The base of a benchtop vacuum press, built 25 times a year for clean laboratories, needs a light top plate that rests on two side walls 25 mm wide at x = ±212.5 mm, with M8 screws at y = −132 and 192 (from the chamber's axis, y to the rear). Flush in its top lies a chamber floor 10 mm thick, 278 mm across, with four 60 mm lobes out to radius 171 at 45° and a 236 mm boss beneath; two M8 screws pass each lobe 149 mm out, 15 mm either side of its middle line. A hinge on M8 screws (x = ±32, y = 191 and 209) pulls up 1 kN, a hanger on M6 screws (x = ±35, y = 162) pulls down 1.2 kN, two 18 mm gas springs at x = ±73 swing from y = 162 to 181, and a 16 mm stop switch sits at (181, −38). Live sockets lie below, so each gas spring carries a shutter along that keeps its slot shut; the shutters run on M4 shoulder screws at x = ±55, y = 157.5 and 185.5. An M20 conduit gland at (−100, 190) and an M16 hose gland at (100, 190) screw into the plate, and the lid switch's cable passes it at (0, 176). Underneath it takes an M4 earth stud at (−178, 95) and M3 screws for cable tie mounts at (−148, 70), (−60, 200), (65, 200), (165, 130) and (165, 30).

The hinge and hanger loads nearly cancel, leaving about 0.2 kN and, as they act 38 mm apart, a couple of about 40 N m. In a strip of 18 mm plate only as wide as the hinge, 90 mm, that couple makes about 8 MPa, so weight matters more than strength and I choose 6061 plate, 18 mm thick and 450 × 390 mm. Twenty-five a year doesn't pay for a casting; it is milled, then nickel plated so that it wipes clean.

The chamber floor drops into a lobed pocket 10 mm deep with 0.5 mm play all round. A 240 mm opening clears the boss, which leaves a ledge about 19 mm wide and 8 mm thick under the floor's rim, and the same 8 mm under the lobes for the clamp screws to pull against.

The gas springs get slots 20 mm wide, 1 mm clear on each side. The wall screws are sunk 10.5 mm, with an 18 mm recess above each for a cover cap. Around the stop switch the plate is thinned from below to 4 mm, so that the switch's short thread reaches its nut. The upper edges have a 1 mm chamfer.

The model, in FreeCAD:

```python
"""Deck. The chamber's floor lies flush in a lobed pocket; z = 0 is the top."""

import FreeCAD as App
import Part
from FreeCAD import Vector

UP = Vector(0, 0, 1)
SIDES = (-1, 1)
MIDDLE = [(0, 0)]


def both_sides(points):
    return [(side * x, y) for side in SIDES for x, y in points]


def on_top(points, z):
    return [(x, y, z) for x, y in points]


CAP_HEAD = {3: (5.5, 3, 2.5), 4: (7, 4, 3), 5: (8.5, 5, 4), 6: (10, 6, 5), 8: (13, 8, 6)}
CLEAR = {2: 2.4, 2.5: 2.9, 3: 3.4, 4: 4.5, 5: 5.5, 6: 6.6, 8: 9}
BASE_W = 450
BASE_FRONT = -165
BASE_REAR = 225
DECK_T = 18
WALL_T = 25
WALL_X = (BASE_W - WALL_T) / 2
FOOT_YS = (BASE_FRONT + 33, BASE_REAR - 33)
FEET = both_sides([(WALL_X, y) for y in FOOT_YS])
DECK_CAP_D = 18
DECK_CAP_T = 2
DECK_SCREW_SINK = 10.5
STOP_AT = (181, -38)
STOP_HOLE = 16.2
STOP_SEAT_T = 4
DECK_GLANDS = both_sides([(100, 190)])
DECK_GLAND_THREADS = (20, 16)
LOOM_Y = 200
DECK_TIES = [(-148, 70), (-60, LOOM_Y), (65, LOOM_Y), (165, 130), (165, 30)]
DECK_EARTH, SWITCH_CABLE_AT = (-178, 95), (0, 176)
FLOOR_D, FLOOR_RIM_T, LOBE_R, LOBE_W = 278, 10, 171, 60
FLOOR_BOSS_D = 236
CLAMP_ANGLES = (45, 135, 225, 315)
PIVOT_R = 150
BLOCK_HOLES = [(-1, side * 15) for side in SIDES]
BLOCK_SCREWS = [App.Rotation(UP, a).multVec(Vector(PIVOT_R + x, y, 0)) for a in CLAMP_ANGLES for x, y in BLOCK_HOLES]
HINGE_Y = 200
HINGE_BLOCK_SCREWS = both_sides([(32, -9), (32, 9)])
STRUT_X = 73
STRUT_Y = 162
STRUT_D = 18
STRUT_SWING = 19
SHUTTER_GUIDE_X = -18
SHUTTER_GUIDE_Y = 24
SHUTTER_PLAY = 0.5
SHUTTER_SCREWS = both_sides([(STRUT_X + SHUTTER_GUIDE_X, STRUT_Y + y) for y in (STRUT_SWING + SHUTTER_PLAY - SHUTTER_GUIDE_Y, SHUTTER_GUIDE_Y - SHUTTER_PLAY)])
HANGER_SCREWS = both_sides([(35, STRUT_Y)])


def bore(d, z0, z1, at=MIDDLE):
    return Part.makeCompound([Part.makeCylinder(d / 2, z1 - z0, Vector(*p) + Vector(0, 0, z0)) for p in at])


def slot(width, length, z0, z1, at):
    """Slots along y; each starts at its point, and length is between the centres of its ends."""
    r = width / 2
    slots = []
    for x, y in at:
        end = y + length
        a, b = Vector(x + r, y, z0), Vector(x + r, end, z0)
        c, d = Vector(x - r, end, z0), Vector(x - r, y, z0)
        outline = Part.Wire([
            Part.LineSegment(a, b).toShape(),
            Part.Arc(b, Vector(x, end + r, z0), c).toShape(),
            Part.LineSegment(c, d).toShape(),
            Part.Arc(d, Vector(x, y - r, z0), a).toShape(),
        ])
        slots.append(Part.Face(outline).extrude(Vector(0, 0, z1 - z0)))
    return Part.makeCompound(slots)


def counterbored(thread, depth, room, at):
    """A clearance hole under the seat of a cap screw, with room for the head above it."""
    return bore(CLEAR[thread], -depth, 0, at).fuse(bore(CAP_HEAD[thread][0] + 1, 0, room, at))


def floor_pocket(play=0):
    length, width = 2 * (LOBE_R + play), LOBE_W + 2 * play
    # Turned so that the cylinder's seam lies inside a lobe
    pocket = Part.makeCylinder(FLOOR_D / 2 + play, FLOOR_RIM_T, Vector(0, 0, -FLOOR_RIM_T)).rotated(Vector(), UP, CLAMP_ANGLES[0])
    for angle in CLAMP_ANGLES[:2]:
        lobes = Part.makeBox(length, width, FLOOR_RIM_T, Vector(-length / 2, -width / 2, -FLOOR_RIM_T))
        pocket = pocket.fuse(lobes.rotated(Vector(), UP, angle))
    pocket = pocket.removeSplitter()
    return pocket.makeFillet(10, [e for e in pocket.Edges if e.BoundBox.ZLength > 1])


deck = Part.makeBox(BASE_W, BASE_REAR - BASE_FRONT, DECK_T, Vector(-BASE_W / 2, BASE_FRONT, -DECK_T))
deck = deck.makeChamfer(1, [e for e in deck.Edges if e.CenterOfMass.z > -0.1])
deck = deck.cut(floor_pocket(0.5))
deck = deck.cut(counterbored(8, DECK_T, DECK_SCREW_SINK, on_top(FEET, -DECK_SCREW_SINK)))
deck = deck.cut(bore(DECK_CAP_D, -DECK_CAP_T, 0, FEET))
deck = deck.cut(bore(STOP_HOLE, -DECK_T, 0, [STOP_AT]))
# Openings for the floor's boss, the stop switch's nut, the glands and the gas springs, and the hinge's holes
deck = deck.cut(bore(FLOOR_BOSS_D + 4, -DECK_T, 0))
deck = deck.cut(bore(30, -DECK_T, -STOP_SEAT_T, [STOP_AT]))
deck = deck.cut(bore(CLEAR[8], -DECK_T, 0, BLOCK_SCREWS))
deck = deck.cut(bore(CLEAR[8], -DECK_T, 0, [(x, HINGE_Y + y) for x, y in HINGE_BLOCK_SCREWS]))
deck = deck.cut(counterbored(6, DECK_T, 7, on_top(HANGER_SCREWS, -7)))
for d, at in zip(DECK_GLAND_THREADS, DECK_GLANDS):
    deck = deck.cut(bore(d, -DECK_T, 0, [at]))
deck = deck.cut(slot(STRUT_D + 2, STRUT_SWING, -DECK_T, 0, both_sides([(STRUT_X, STRUT_Y)])))
deck = deck.cut(bore(4, -11, 0, SHUTTER_SCREWS))
# Way for the lid switch's cable, and threads for the earth stud and the tie mounts
deck = deck.cut(bore(7, -DECK_T, 0, [SWITCH_CABLE_AT]))
deck = deck.cut(bore(4, -DECK_T, 9 - DECK_T, [DECK_EARTH]))
deck = deck.cut(bore(3, -DECK_T, 8 - DECK_T, DECK_TIES))

result = deck.removeSplitter()
Part.show(result)
```
